We want an upright face at the end of a small boat, to which students tape trial fittings. The face should be at least 70 mm high and 30 mm wide, and smooth.

The piece stands on a slotted rail, 15 mm wide, that runs across the boat. Datum: a point on the rail's top, on its middle line; x points outboard. The slot takes an M3 nut at that point. Two blocks on the rail, with their faces 17.5 mm to each side of it, keep the piece from turning. They slide along the rail until their own screws are tightened, so they can be set against the piece. The face must stand beyond the deck's edge, which is at x = 12. Inboard, a cover that is lifted past begins at x = -72.

The worst load is a 10 N push on the top of the face. Rain and sun. Ten a year, and a screwdriver must reach the fastening from above.

A bare angle would flex at its corner under a push at the top, so I close it into a triangular frame with 7 mm on all three sides. It is 82 mm high and long, and 35 mm wide, which fills the room between the blocks. The face stands 18 mm outboard of the screw, 6 mm past the deck's edge, and the inner end stays 8 mm short of the cover.

Resin printing gives the smooth face that tape needs. The frame is printed lying on its side. Bare resin turns brittle in the sun, so the cured frame gets two coats of UV-blocking clear lacquer all over. They add about 0.05 mm to each surface: the frame grows to 35.1 mm wide, and the blocks are set against it as it is; the hole narrows to 3.3 mm, which the M3 screw still passes.

One M3 screw with a wide washer holds the base. A 24 x 10 mm slot in the slope above it lets the driver through. A push of 10 N at 82 mm tips the frame on the rail's edge, 7.5 mm from the screw, and pulls the screw with 109 N. In the base, beside the 3.4 mm hole, it gives 820 / 258 = 3 MPa.

CAD program (build123d, mm):

```python
"""End bracket. A triangular frame; the slot above the hole lets a driver reach the screw, and the other slot has no hole under it.
x = 0 is the upright face and x points inboard, against the brief's x; the brief's datum, under the screw, is at x = 18 here.
ROW_X and GUSSET_X place the rail and the face from the middle of the boat.
Sizes are those of the bare print, which then gets two coats of UV-blocking clear lacquer all over."""

import math
from build123d import *

ON_BASE = (Align.CENTER, Align.CENTER, Align.MIN)
M3_CLEAR = 3.4
ROW_X = 438
GUSSET = 86
GUSSET_W = 35
GUSSET_T = 7
GUSSET_X = -456

slope = GUSSET - GUSSET_T * (1 + math.sqrt(2))
with BuildPart() as bracket:
    with BuildSketch(Plane.XZ) as side:
        Polygon((0, 0), (GUSSET + 3, 0), (0, GUSSET + 3), align=None)
        Rectangle(GUSSET - 4, GUSSET - 4, align=Align.MIN, mode=Mode.INTERSECT)
        fillet(side.vertices(), 2)
        Polygon((GUSSET_T, GUSSET_T), (slope + 3, GUSSET_T), (GUSSET_T, slope + 3), align=None, mode=Mode.SUBTRACT)
    extrude(amount=GUSSET_W / 2, both=True)
    with BuildSketch(Plane.XY.offset(GUSSET_T)), Locations((23, 0), (59, 0)):
        SlotOverall(24, 10)
    extrude(amount=GUSSET, mode=Mode.SUBTRACT)
    with Locations((-ROW_X - GUSSET_X, 0)):
        Cylinder(M3_CLEAR / 2, GUSSET_T, align=ON_BASE, mode=Mode.SUBTRACT)

result = bracket.part
```
